Goods for sale stand on this turning shelf, in a lit case seen from every side.

A clear 20 mm square post passes through its centre and must turn it. Below lies a flange, cemented to the post, 42 mm wide and about 74 mm long, with two M3 threads 28 mm each side of the axis, in line with two faces of the post. The shelf rests on the flange and is screwed to it.

The nearest fixed wall is 113.8 mm from the axis; keep at least 12 mm away from it. Two 65 mm square bases must fit on opposite sides of the post.

It carries 10 N, possibly all of it 77.5 mm from the axis. Sag should stay under 2 mm, even after months. It turns at 5 rpm in a dry shop at up to 35 °C. 1,000 a year.

The case is seen from every side and the shelf should hide nothing in it, so it is clear acrylic: a 4 mm disc, laser cut in one pass, with glossy edges.

Two 65 mm bases beside the post reach 82 mm from the axis at their corners. A diameter of 185 mm holds them with 10 mm to spare and clears the wall by 21 mm.

The square hole is 20.4 mm. It leaves 0.2 mm a side, so the shelf slides down the post yet turns with it. The two 3.4 mm screw holes are 56 mm apart. Bases placed against the other two faces of the post stay clear of the screw heads.

The shelf is 4 mm thick, because 3 mm is too little. Spread evenly, 10 N sags a 3 mm shelf an estimated 0.2 mm, and 0.5 mm after creep. All at one rim, it sags it 1.4 to 1.8 mm at first and about 3 mm after months, which misses the limit by 1 mm. Sag falls with the cube of the thickness, so at 4 mm it comes to 3 × (3/4)³ = 1.3 mm after months; a loaded sample should confirm the figures. Under a 1 mm washer, an M3x10 screw reaches 5 mm into the flange, which is enough for this load.

The part in FreeCAD (millimetres):

```python
"""Lower shelf."""

import FreeCAD as App
import Part
from FreeCAD import Vector

T = 4                       # thickness of the sheet; 3 mm sags too far under a load at the rim
POST = 20                   # square bar
CEMENT = 0.2                # gap on each side of the post; left open, as this shelf is screwed down
M3_CLEAR = 3.4
SHELF_D = 185
SQUARE = POST + 2 * CEMENT
FLANGE_PITCH = 56
FLANGE_HOLES = [(side * FLANGE_PITCH / 2, 0) for side in (-1, 1)]


def make_upper_shelf():
    disc = Part.makeCylinder(SHELF_D / 2, T)
    opening = Part.makeBox(SQUARE, SQUARE, T + 2, Vector(-SQUARE / 2, -SQUARE / 2, -1))
    return disc.cut(opening)


result = make_upper_shelf()
for x, y in FLANGE_HOLES:
    result = result.cut(Part.makeCylinder(M3_CLEAR / 2, T + 2, Vector(x, y, -1)))

Part.show(result)
```
